This fixed part sits inside an endless knob. It carries the knob's rotor, guides a seat-heater key and keeps the light of eleven numerals apart. r is from the knob's axis, z from the flange face.

- Housing deck: back at z -2.2, with four arc slots, r 26.2 to 27.4, 8.4° long, at ±15° and ±75° from twelve o'clock. Four stake heads, 4 mm across, stand on it back to z -3, at r 23.8, ±45° and ±135°. Rubber pips press forward at r 19.1, z -24.5.
- Rotor: bore r 15.9 at z -3.9, 15.83 at z 4.2; it fills r 18.2 to 21.1 down to z -22.6.
- Key slider: 19.25 × 11.65 mm at z -20, narrowing forward by 0.5° a side; its foot, which reaches r 13.9 and has a 0.5 mm radius at its root, stops at z -20. Beside it three 3 mm rods move at r 12.1, at 0 and ±35.5°.
- Numeral rods, 2.1 mm at the rear, every 30° from -150° to 150°, r 23.8.
- Light barrier, 4 × 5.5 mm, at six o'clock, r 19.1.
- Detent spring: its ends, at x ±10, y -23.6, need a stop behind z -6.4. They lie in seats on the deck, which take up x ±9.5 to ±12.5, y -24.9 to -22.3, back to z -6.6.

600,000 a year.

Three jobs on one axis suit a single moulding. White PC-ABS reflects the numerals' light, holds its size, and runs well against an acetal rotor and slider.

The middle tube is the rotor's bearing, with 0.2 mm of play across. Inside it hangs the slider's guide, 25.6 mm long, so that a press at the key's edge hardly tilts it. The guide's end at z -20 is the slider's stop. Three 3.8 mm holes beside it clear the rods.

A floor joins the tube to an outer wall of radius 27.5, which rests against the deck. Four tabs in the arc slots stop the holder from turning. The rubber pips hold it there, so it needs no screws.

Ten walls, 1.4 mm thick, divide the outer ring into a cell for each numeral, with a 2.6 mm hole for each rod. At six o'clock the outer wall is cut down for the spring's seats. Two ribs end 0.4 mm behind the spring's ends and shut them in.

The part in CadQuery (millimetres):

```python
"""Knob holder."""

from math import cos, radians, sin, tan
import cadquery as cq

FINE = 0.5  # degrees of draft, on ribs and guides
PLAY = 0.2
DECK = 2.2
HEAD_H = 0.8
CAP_T = 1.8
SEAT_WELL = (18.6, 11)
GUIDE_T = 1
GUIDE_END = -20
KNOB_H = 19
SEAT_WINDOW_R = (10.9, 13.3)
SEAT_WINDOW_TURN = 35.5
SEAT_ROD_R = 1.5
LEDGE_ROOT = 0.5
HOLDER_R, HOLDER_T, HOLDER_TOP, HOLDER_GAP, CELL_R, LAMP_R, NUMERAL_STEP = 27.5, 1.4, 5.6, 0.5, 21.6, 23.8, 30
SLEEVE_R = 15.9
STEP_Z = -3.9
VANE_R = 19.1
LEAF_SPAN = 19
LEAF_Y = -23.6
LEAF_Z = -6.4
BOARD_Z = -26
MAT_T = 1
BARRIER = (4, 5.5, 5.7)


def lean(height, angle=FINE):
    return height * tan(radians(angle))


def polar(radius, angle):
    """A point at an angle from twelve o'clock."""
    return radius * sin(radians(angle)), radius * cos(radians(angle))


MAT_Z = BOARD_Z + MAT_T
SEAT_UNDER = KNOB_H - CAP_T
HOLDER_Z = MAT_Z + HOLDER_GAP
SEAT_TURNS, SEAT_PIPE_R = (-SEAT_WINDOW_TURN, 0, SEAT_WINDOW_TURN), sum(SEAT_WINDOW_R) / 2
NUMERALS = [k * NUMERAL_STEP for k in range(-5, 6)]
HOLDER_TABS = (-75, -15, 15, 75)


def level(z):
    return cq.Workplane("XY", origin=(0, 0, z))


def flare(length, width, z0, z1):
    """A block that widens with draft on its way up from z0 to z1."""
    growth = 2 * lean(z1 - z0)
    return (
        cq.Workplane("XY")
        .rect(length + growth, width + growth)
        .extrude(z1 - z0, taper=FINE)
        .rotate((0, 0, 0), (1, 0, 0), 180)
        .translate((0, 0, z1))
    )


def pins(points, diameter, z0, z1):
    return level(z0).pushPoints(points).circle(diameter / 2).extrude(z1 - z0)


def spin(*profile):
    """Revolves a profile of (radius, height) points."""
    return cq.Workplane("XZ").polyline(profile).close().revolve(360, (0, 0, 0), (0, 1, 0))


def guide_end(well, top, wall=0):
    """The size of a guide's bore, or of its wall, at its rear end."""
    return [side + PLAY + 2 * (lean(top - GUIDE_END) + wall) for side in well]


floor, web, ledge = HOLDER_Z + HOLDER_T, HOLDER_TOP - HOLDER_T, LEAF_Z - 0.4
rim, foot = 0.23, SLEEVE_R - PLAY / 2 + lean(STEP_Z - floor)
tube = foot - lean(web - floor)

part = spin(
    (foot - HOLDER_T + 0.1, HOLDER_Z),
    (HOLDER_R, HOLDER_Z),
    (HOLDER_R - rim, -DECK),
    (HOLDER_R - HOLDER_T + rim, -DECK),
    (HOLDER_R - HOLDER_T, floor),
    (foot, floor),
    (tube, web),
    (tube - 0.6, HOLDER_TOP),
    (0, HOLDER_TOP),
    (0, web),
    (tube - HOLDER_T, web),
)

# tabs on the rim
tab_h = DECK - 0.2
tab_inner, tab_outer = HOLDER_R - HOLDER_T + rim, HOLDER_R - rim
tab = spin(
    (tab_inner, -DECK),
    (tab_outer, -DECK),
    (tab_outer - lean(tab_h), -DECK + tab_h),
    (tab_inner + lean(tab_h), -DECK + tab_h),
).intersect(
    level(-DECK)
    .polyline([polar(HOLDER_R / 2, -4), polar(HOLDER_R / 2, 4), polar(2 * HOLDER_R, 4), polar(2 * HOLDER_R, -4)])
    .close()
    .extrude(tab_h, taper=FINE)
)
for angle in HOLDER_TABS:
    part = part.union(tab.rotate((0, 0, 0), (0, 0, 1), angle))

# a light cell for each numeral
part = part.union(
    level(floor)
    .polarArray((CELL_R + HOLDER_R - 0.5) / 2, -45, 270, 10)
    .rect(HOLDER_R - 0.5 - CELL_R, HOLDER_T)
    .extrude(-DECK - HEAD_H - 0.3 - floor, taper=FINE)
)

# ribs shut the detent spring into its seats
part = part.union(
    level(floor)
    .pushPoints([(side * (LEAF_SPAN / 2 + 0.5), LEAF_Y - 0.5) for side in (-1, 1)])
    .rect(HOLDER_T, 3.6)
    .extrude(ledge - floor, taper=FINE)
    .intersect(level(floor).circle(HOLDER_R - 0.5).extrude(ledge - floor))
)
part = part.cut(flare(LEAF_SPAN + 8, 12, ledge, -DECK).translate((0, -HOLDER_R, 0)))

# the guide, its bore drafted like its slider
part = part.union(flare(*guide_end(SEAT_WELL, SEAT_UNDER, GUIDE_T), GUIDE_END, web))
part = part.cut(
    level(GUIDE_END).rect(*guide_end(SEAT_WELL, SEAT_UNDER)).extrude(HOLDER_TOP - GUIDE_END, taper=FINE)
)
mouth_x, mouth_y = [side / 2 for side in guide_end(SEAT_WELL, SEAT_UNDER, GUIDE_T / 2)]
part = part.edges(
    cq.selectors.BoxSelector((-mouth_x, -mouth_y, GUIDE_END - 0.1), (mouth_x, mouth_y, GUIDE_END + 0.1))
).chamfer(LEDGE_ROOT)  # clears the radius at the slider's foot

part = part.cut(pins([polar(SEAT_PIPE_R, a) for a in SEAT_TURNS], 2 * SEAT_ROD_R + 0.8, web, HOLDER_TOP))
part = part.cut(pins([polar(LAMP_R, a) for a in NUMERALS], 2.6, HOLDER_Z, floor))
part = part.cut(
    level(HOLDER_Z).center(0, -VANE_R).rect(BARRIER[0] + 1, BARRIER[1] + 0.6).extrude(HOLDER_T)
)

result = part
```
